Four of these carry the diesel and the pumps bolted to it, together about 870 kg. Each one supports a rubber mount of 120 mm diameter, held from below by an M16 bolt.

With the mount's vertical axis as datum, the inner face of the frame's side plate is 75 mm outboard, and the crankcase starts 190 mm inboard. The mount stands on the bracket's top face.

The pumps overhang, so the two mounts nearest to them carry some 3.6 kN each at rest. Allow three times that, up or down, for rough ground. The bay is hot and oily. We build 40 machines a year, so 160 pieces.

The bracket is a short shelf on the frame's side. With 11 kN at 75 mm, the root takes 0.83 kNm. A flat 20 mm plate with a 220 mm wide root has a section of 14.7 cm³, so the stress is 56 MPa. As the load comes both up and down, the weld sees a swing of twice that, 112 MPa. A fillet-welded joint like this stands 63 MPa two million times, and so 112 MPa about 350,000 times, which is for the hard knocks only. The shaking that goes on all day is far milder: half the load at rest, up and down, swings the root by 18 MPa, which the weld stands for good. So no gusset is needed that would get in the way of the bolt from below.

The plate narrows from 220 mm at the frame to 124 mm at its tip, because the moment falls towards the mount. The tip lies 68 mm inboard of the datum, 8 mm past the mount's rim, so the rubber's plate is supported there and 122 mm remain to the crankcase. Its corners are rounded by 30 mm.

A single 17.5 mm hole takes the M16 bolt. It is laser-cut from S355 and symmetrical, so one part serves all four places.

The part in build123d (millimetres):

```python
"""Engine bracket. x runs outboard from the machine's middle, so the mount's axis stands at x = 380, y = 0; z = 0 is the middle of the plate's thickness."""

from build123d import *

def grid(us, vs):
    return [(u, v) for u in us for v in vs]


CUT = Mode.SUBTRACT
CLEAR = {3: 3.4, 6: 6.6, 8: 9, 10: 11, 12: 13.5, 16: 17.5, 20: 22, 24: 26}  # clearance holes, ISO 273
FRAME_X = 475
FRAME_T = 20
INSIDE_X = FRAME_X - FRAME_T
ENGINE_FEET = grid([380], (-330, 340))


def contour(points):
    """A face through (u, v) corners; a third number rounds that corner."""
    with BuildSketch() as sketch:
        Polygon(*[p[:2] for p in points], align=None)
        for u, v, *radius in points:
            if radius and radius[0]:
                fillet(sketch.vertices().sort_by_distance((u, v, 0))[0], radius[0])
    return sketch.sketch


def plate(plane, t, outline, holes=(), windows=()):
    """A cut plate of thickness t about the plane, with (u, v, d) holes and windows."""
    with BuildPart() as part:
        with BuildSketch(plane):
            add(contour(outline) if isinstance(outline, (list, tuple)) else outline)
            for d in {hole[2] for hole in holes}:
                with Locations(*[hole[:2] for hole in holes if hole[2] == d]):
                    Circle(d / 2, mode=CUT)
            for opening in windows:
                add(contour(opening) if isinstance(opening, (list, tuple)) else opening, mode=CUT)
        extrude(amount=t / 2, both=True)
    return part.part


x = ENGINE_FEET[0][0]

result = plate(Plane.XY, FRAME_T, [(INSIDE_X, -110), (INSIDE_X, 110), (x - 68, 62, 30), (x - 68, -62, 30)], [(x, 0, CLEAR[16])])
```
